One removable piece must hold the seal cartridge in the 37 mm bore of a gas spring. The bore's groove is 39 mm across and rounded to a 1 mm radius on the mouth side. The cartridge's shoulder has the same radius, and above it a 34.9 mm neck stands inside the piece once all is in place. To be fitted, it must pass the 37 mm bore and then open into the groove by itself. Gas pushes the cartridge outward with 16.1 kN at rest and with up to 28 kN during a stroke, at the 480 bar peak. The tool runs at up to 80 °C, and we build 8,000 springs a year.

Both seats are round, so a ring of 2 mm wire fits them: half its thickness lies in the bore's groove and half over the cartridge's shoulder. It is coiled, cut and stress relieved, with no machining.

The ring covers 330°. Its sheared area is 2 mm × 106.6 mm = 213 mm², so 16.1 kN gives 76 MPa and 28 kN gives 132 MPa.

The 30° gap is 9.7 mm along the wire's centre. Closing the ring by 2 mm on the diameter to pass the bore uses 6.3 mm of it, so the ends do not meet. If it closes evenly, that bends the wire by about 0.3%, some 640 MPa, which spring steel takes without a set. I wind it a little wider than it sits, so that it presses into its groove.

The model, in CadQuery:

```python
"""Lock ring."""

import cadquery as cq

BORE_R = 18.5
WIRE_R, LOCK_ARC = 1, 330  # lock ring

ring = (
    cq.Workplane("XZ")
    .moveTo(BORE_R, 0)
    .circle(WIRE_R)
    .revolve(LOCK_ARC, (0, 0, 0), (0, 1, 0))
)

result = ring
```
